Fuel gas for a 235 kW engine has to get from the pressure regulator, low on one side, up to the mixer.

Datum is the centre of the regulator's outlet, which faces up. The mixer's inlet faces down and lies 845 forward, 225 inboard and 885 up. Both ports are 1 1/2 NPT. The regulator's end is a union, so the pipe need not turn there.

On its way forward the pipe must pass inboard of an aftercooler's flange, whose edge is 199 inboard of the datum. Where it rises to the mixer, it must stay outboard of the inlet manifold, which begins at 253. A clip can hold the pipe 175 above the datum. Nothing else holds the regulator: with the valve, cock and pipes beyond it, about 20 kg hang on this pipe, and the regulator's diaphragm is centred 265 forward of it.

About 67 m³ of gas an hour at up to 2 bar, with engine vibration and weather. Leaks are not acceptable. Make 150 a year.

Every joint in a gas line can leak, so the whole way is one piece of S235 pipe with three bends and a thread at each end. It rises from the regulator, turns inboard, runs forward and rises again into the mixer.

Pipe of 48.3 × 3.7 suits 1 1/2 NPT and keeps about 1.9 mm of wall under the threads. In its 40.9 bore the gas runs at no more than 15 m/s.

The weak spot is the thread at the union. The 20 kg that hang there to one side bend it with up to 36 N m, which is about 14 MPa at rest. Engine vibration of a few g makes that several times as much, too much for a cut thread that must never crack. So the regulator needs a bracket of its own to the engine, and the set mustn't run without it. The set doesn't have this bracket yet. It is asked of the designer of the foot that carries the clip: an arm of 8 plate with two ribs 80 deep, from the flywheel housing to the regulator's body. It has to carry the 20 kg at 5 g, which is about 1 kN, and 180 N m at the union. The ribs make it much stiffer than the pipe; a plain plate would give, and leave much of the load on the thread. The pipe needs no change for it: the union is tightened first and the bracket closed last, so that it doesn't strain the thread.

The bends have a radius of 75. Two of them fit into the 225 step inboard, with 75 straight between them for the bending tool's clamp. The long run and the last rise lie 225 inboard. That leaves about 2 mm to the aftercooler's flange and 4 to the manifold: tight, so the gap must be set before the clip is closed.

The model, in CadQuery:

```python
"""Gas riser.

The brief's datum lies at (760, -525, -105). Forward is -X, inboard +Y and up +Z. The pipe starts 20 below the datum, inside the union.
"""

import cadquery as cq

MIXER_Z = (765, 875)
GAS_D = 48.3
GAS_X = 760
GAS_Y = -525
GAS_RUN = (-300, 410)
GAS_RISER_X = -85
GAS_PORT = (GAS_RISER_X, GAS_RUN[0])
REGULATOR_Z = -180

GAS_PIPE = dict(d=GAS_D, wall=3.7, bend=75)
GAS_RISER = GAS_PIPE | dict(path=[(GAS_X, GAS_Y, REGULATOR_Z + 55), (GAS_X, GAS_Y, GAS_RUN[1]), (GAS_X, *GAS_RUN), (GAS_RISER_X, *GAS_RUN), (*GAS_PORT, MIXER_Z[0] + 33)])
sizes = GAS_RISER

route = cq.Wire.makePolygon([cq.Vector(*point) for point in sizes["path"]]).fillet(sizes["bend"])

result = (
    cq.Workplane("XY", origin=sizes["path"][0])
    .circle(sizes["d"] / 2)
    .circle(sizes["d"] / 2 - sizes["wall"])
    .sweep(route)
)
```
